This part closes the filling mouth of a drone's granule hopper. Datum: the hopper's centre line, 3 mm above its flat top; x to the rear, y across, z up, in mm.
- Mouth: rim 3 wide, top at z 8, outer corners (75, ±143), (52, ±169), (−101, ±169), (−161, ±116).
- Seal: a soft strip, 11 wide and 5 thick, is bonded under this part and must be squeezed 1.5 on the rim.
- Hinges: two metal knuckles, 24 long and 8.5 across, for 4 mm pins at x 92.3, z 6, centred on y ±90. It swings back 212°.
- Catch: a button turning about (−186, 0). Shut, it bears down at z 3 from x −177 to −171; open, it leaves everything behind x −178 free.
- Opened with gloves at every refill; rain, sun, fertiliser dust.
- 1,000 a year.

A wide, shallow part that lives in the sun suits ASA, moulded with a 2.5 mm wall. It is 14 mm high, so its underside lies at z 11.5 and the 5 mm seal reaches z 6.5. The rim at z 8 then squeezes it by 1.5 mm. The skirt's outer face runs 9 mm outside the rim and sheds rain past it.

A flat sheet of 254 x 356 mm would flex and leave the seal slack between hinges and catch. Two panels sunk by 7 mm, each with a raised island, stiffen it and stay inside the mouth.

In front, a tongue 40 mm wide and 3 mm thick ends at x −177, under the catch when shut and 1 mm clear of it when open. Behind, two forks take the knuckles with 0.4 mm of play a side. Their pin holes lie across the mould's pull, so they are drilled in a jig.

The model, in build123d:

```python
"""Lid."""

from math import radians, tan
from build123d import *

HOPPER_REAR = 88
LID_PLAN = [(84, 146), (56, 178), (-104, 178), (-170, 120)]
LID_Z = 191
LID_H = 14
LID_WALL = 2.5
LEAF_T = 2
CURL_R = 2.25
LID_AXIS, LID_HINGE_Y = (HOPPER_REAR + LEAF_T + CURL_R, 197), 90
LID_CATCH_X = -186
LID_PIN_D = 4
CUT = Mode.SUBTRACT
ORIGIN = [(0, 0)]
ALONG_Y = Plane.ZX  # sketch in z, x
SIDES = (1, -1)


def slope(angle):
    return tan(radians(angle))


def rect(x0, x1, y0, y1):
    return [(x0, y0), (x1, y0), (x1, y1), (x0, y1)]


def both(half):
    """Points on the +y side, followed by their mirror images."""
    return [*half, *((x, -y) for x, y in reversed(half))]


def shrunk(points, by):
    """The polygon with every side moved inward."""
    corners = [Vector(p) for p in points]
    sides = [(b - a).normalized() for a, b in zip(corners, corners[1:] + corners[:1])]
    sense = 1 if sum(a.cross(b).Z for a, b in zip(corners, corners[1:] + corners[:1])) > 0 else -1
    inward = [Vector(-s.Y, s.X) * sense for s in sides]
    moved = [c + (inward[k - 1] + inward[k]) * (by / (1 + inward[k - 1].dot(inward[k]))) for k, c in enumerate(corners)]
    return [(p.X, p.Y) for p in moved]


def outline(points, r=0, on=Plane.XY):
    with BuildSketch(on) as sketch:
        Polygon(*points, align=None)
        if r:
            fillet(sketch.vertices(), r)
    return sketch.sketch


def slab(points, z0, z1, draft=0, r=0, on=Plane.XY, mode=Mode.ADD):
    """Extrudes an outline with corners r from z0 to z1; it narrows on the way by the draft."""
    start = outline(points, r, on.offset(z0))
    if not draft:
        return extrude(start, z1 - z0, dir=on.z_dir, mode=mode)
    return loft([start, outline(shrunk(points, abs(z1 - z0) * slope(draft)), r, on.offset(z1))], ruled=True, mode=mode)


def turned(profile, places=ORIGIN, on=Plane.XY, mode=Mode.ADD):
    """Revolves a profile of (radius, height) at each place."""
    with BuildPart() as round_part:
        revolve(outline(profile, on=Plane.XZ), Axis.Z)
    return add([on.location * Pos(place) * round_part.part for place in places], mode=mode)


def post(d, z0, z1, places=ORIGIN, draft=0, on=Plane.XY, mode=Mode.ADD):
    return turned([(0, z0), (d / 2, z0), (d / 2 - abs(z1 - z0) * slope(draft), z1), (0, z1)], places, on, mode)


def bore(d, z0, z1, places=ORIGIN, draft=0, on=Plane.XY):
    return post(d, z0, z1, places, draft, on, CUT)


LID_PANEL = [(58, 16), (58, 136), (44, 152), (-94, 152), (-144, 108), (-144, 16)]
LID_ISLAND = [(30, 76), (30, 114), (-70, 114), (-114, 76)]


def lid_form(inset):
    with BuildPart() as form:
        slab(shrunk(both(LID_PLAN), inset), -inset, LID_H - inset, 3, 16 - inset)
        fillet(form.edges().group_by(Axis.Z)[-1], 3.5 - inset)
        for side in SIDES:
            slab(shrunk([(x, side * y) for x, y in LID_PANEL], -0.7 * inset), LID_H - 7 - inset, LID_H + 1, -20, 6, mode=CUT)
            slab(shrunk([(x, side * y) for x, y in LID_ISLAND], 0.7 * inset), LID_H - 2 - inset, LID_H - 8 - inset, -20, 3)
    return form.part


LID_PIN = (LID_AXIS[0], LID_AXIS[1] - LID_Z)


def lid_moulding():
    """Stiffened by two sunken panels; a tongue in front lies under the catch, and two forks behind take the hinges."""
    x, z = LID_PIN
    with BuildPart() as lid:
        add(lid_form(0))
        slab(rect(LID_CATCH_X + 9, LID_PLAN[-1][0] + 2, -20, 20), 0, 3, 2, 2)
        for side in SIDES:
            slab(rect(LID_PLAN[0][0] - 2, x + 5.5, side * LID_HINGE_Y - 16.5, side * LID_HINGE_Y + 16.5), 0, z + 5, 0.5)
            slab(rect(LID_PLAN[0][0] + 0.5, x + 7, side * LID_HINGE_Y - 12.4, side * LID_HINGE_Y + 12.4), 0, z + 5, -0.5, mode=CUT)
        add(lid_form(LID_WALL), mode=CUT)
    return lid.part


with BuildPart() as lid:
    add(lid_moulding())
    bore(LID_PIN_D, -2 * LID_HINGE_Y, 2 * LID_HINGE_Y, [LID_PIN[::-1]], on=ALONG_Y)

result = lid.part
```
